- Holds 10 L of pesticide or fertiliser under a spraying drone and carries its 4.2 kg battery on top. Datum: middle of the belly; y to the rear.
- It rests on two 18 mm rails across, at y ±66.
- Four legs pass its sides at y ±66, leaning inward 22° as they rise. Each holds it through a rubber buffer on a welded M4 boss, at x ±153.5, height 140.
- Battery tray: four M4 bosses at x ±60, y -67 and 103, height 166. All bosses need 12 mm holes.
- Filler neck, welded over a 102 mm hole at y -212, height 153, mostly ahead of the body above.
- It must drain almost dry to a 22 mm outlet hole at the centre. A level probe needs another at x 52, y -40.
- Sun, chemicals, knocks. 500 a year, low tooling cost.

A hollow 10 L shape at 500 a year points to rotational moulding: one piece, no core and a cheap tool. HDPE resists the chemicals and can be welded, so neck, bosses and fittings are bought and spin-welded into holes cut afterwards.

The walls are 3 mm. The widest section, 320 mm across at height 124, is the parting line, and every wall tapers away from it. Above it the sides lean in at 22°, parallel to the legs, so the buffers meet them squarely. Below it the belly narrows to 144 mm, which gathers the last liquid over a sump 22 mm deep, between the rails.

A spout grows out of the front to carry the neck. Its underside slopes back, so nothing stays in it. A raised platform, 6 mm above the roof, gives the battery tray a flat seat. Edges are rounded to about 8 mm so that the powder coats them evenly. Where the platform meets the roof and where the sump meets the belly, a sharp edge could leave the wall thin, and it would crack there. Both have an outside radius of 5 mm, as the platform's low side has no room for 8. The tank takes about 10.5 L before liquid stands in the neck, and the higher roof behind it keeps some air above that.

The part in build123d (millimetres):

```python
"""Tank."""

import math
from functools import cache
from build123d import *

LEG_LEAN = 22
LEG_Y = 66
TANK_WALL = 3
TANK_EDGE_R = 8
SPOUT_BLEND = 6
FOOT_BLEND = 5  # at the platform's foot and the sump's mouth, where a sharp edge would mould thin
RIDGE_Z, RIDGE_HALF, TANK_H = 124, 160, 160
TANK_ROWS = (  # height, half width, front, rear, corner
    (0, 72, -82, 82, 14), (48, 138, -128, 136, 25), (RIDGE_Z, RIDGE_HALF, -134, 142, 34),
    (TANK_H, RIDGE_HALF - (TANK_H - RIDGE_Z) * math.tan(math.radians(LEG_LEAN)), -131, 139, 22))
NECK_Y = -212
NECK_HOLE_D = 102
SPOUT_ROWS = ((56, 44, -78), (RIDGE_Z, 64, NECK_Y), (153, 62.5, NECK_Y))  # height, half width, centre of its round end
PAD_X, PAD_FRONT, PAD_REAR, PAD_TOP = 93, -106, 122, 166
SUMP_D = (92, 58)
SUMP_DEPTH = 22
OUTLET_HOLE_D = 22
PROBE_AT = (52, -40)
INSERT_D = 12
INSERT_Z = 140
TRAY_Y = 18
TRAY_SCREWS = (120, 170)
LEAN = math.radians(LEG_LEAN)
NECK_FOOT = SPOUT_ROWS[-1][0]
INSERT_X = RIDGE_HALF - (INSERT_Z - RIDGE_Z) * math.tan(LEAN)
UP = (Align.CENTER, Align.CENTER, Align.MIN)
FLIP = Rot(180, 0, 0)
CUT = Mode.SUBTRACT


def rod(d, z0, z1, mode=Mode.ADD):
    with Locations((0, 0, z0)):
        Cylinder(d / 2, z1 - z0, align=UP, mode=mode)


def corners(w, h):
    return [(sx * w / 2, sy * h / 2) for sx, sy in ((1, 1), (-1, 1), (-1, -1), (1, -1))]


def octagon(half_x, front, rear, cut):
    return [(half_x, rear - cut), (half_x - cut, rear), (cut - half_x, rear), (-half_x, rear - cut),
            (-half_x, front + cut), (cut - half_x, front), (half_x - cut, front), (half_x, front + cut)]


def tank_form(inset):
    """The tank's closed outer shape, or with an inset the room inside it."""
    with BuildPart() as hull:
        ConvexPolyhedron([(x, y, z) for z, *plan in TANK_ROWS for x, y in octagon(*plan)], align=None)
        fillet(hull.edges(), TANK_EDGE_R)
    with BuildPart() as spout:
        for z, half, y in SPOUT_ROWS:
            with BuildSketch(Plane.XY.offset(z)):
                SlotCenterPoint((0, (y - 40) / 2), (0, y), 2 * half)
        loft(ruled=True)
        fillet([e for e in spout.edges() if abs(e.center().Z - RIDGE_Z) < 0.1], TANK_EDGE_R)
        fillet(spout.edges().group_by(Axis.Z)[-1], 6)
    with BuildPart() as pad:  # the battery's platform
        for z, grow in ((TANK_H - 8, 8), (PAD_TOP, 0)):
            with BuildSketch(Plane.XY.offset(z)):
                with Locations((0, (PAD_FRONT + PAD_REAR) / 2)):
                    RectangleRounded(2 * (PAD_X + grow), PAD_REAR - PAD_FRONT + 2 * grow, 20 + grow)
        loft(ruled=True)
        fillet(pad.edges().group_by(Axis.Z)[-1], 6)
    with BuildPart() as sump:
        with Locations((0, 0, -SUMP_DEPTH)):
            Cone(SUMP_D[1] / 2, SUMP_D[0] / 2 + 6, SUMP_DEPTH + 8, align=UP)
        fillet(sump.edges().group_by(Axis.Z)[0], TANK_EDGE_R)
    lumps = [offset(lump.part, -inset).solid() if inset else lump.part.solid() for lump in (hull, spout, pad, sump)]
    with BuildPart() as form:
        add(lumps[:2])
        fillet([e for e in form.edges() if all(lump.shell().distance_to(e @ 0.5) < 1e-3 for lump in lumps[:2])], SPOUT_BLEND + inset)
        add(lumps[2:])
        fillet([e for e in form.edges() if lumps[0].shell().distance_to(e @ 0.5) < 1e-3
                and any(lump.shell().distance_to(e @ 0.5) < 1e-3 for lump in lumps[2:])], FOOT_BLEND + inset)
    return form.part


def side_inserts():
    return [Rot(0, 0, turn) * Pos(INSERT_X, y, INSERT_Z) * Rot(0, 90 - LEG_LEAN, 0) for turn in (0, 180) for y in (-LEG_Y, LEG_Y)]


def top_inserts():
    return [Pos(x, TRAY_Y + y, PAD_TOP) for x, y in corners(*TRAY_SCREWS)]


@cache
def make_tank():
    outside, room = tank_form(0), tank_form(TANK_WALL)
    with BuildPart() as tank:
        add(outside)
        add(room, mode=CUT)
        with Locations((0, NECK_Y)):
            rod(NECK_HOLE_D, NECK_FOOT - 2 * TANK_WALL, NECK_FOOT + 1, CUT)
        with Locations(*side_inserts(), *top_inserts()):
            rod(INSERT_D, -2 * TANK_WALL, 1, CUT)
        with Locations(Pos(*PROBE_AT) * FLIP, Pos(0, 0, -SUMP_DEPTH) * FLIP):
            rod(OUTLET_HOLE_D, -2 * TANK_WALL, 1, CUT)
    return tank.part


result = make_tank()
```
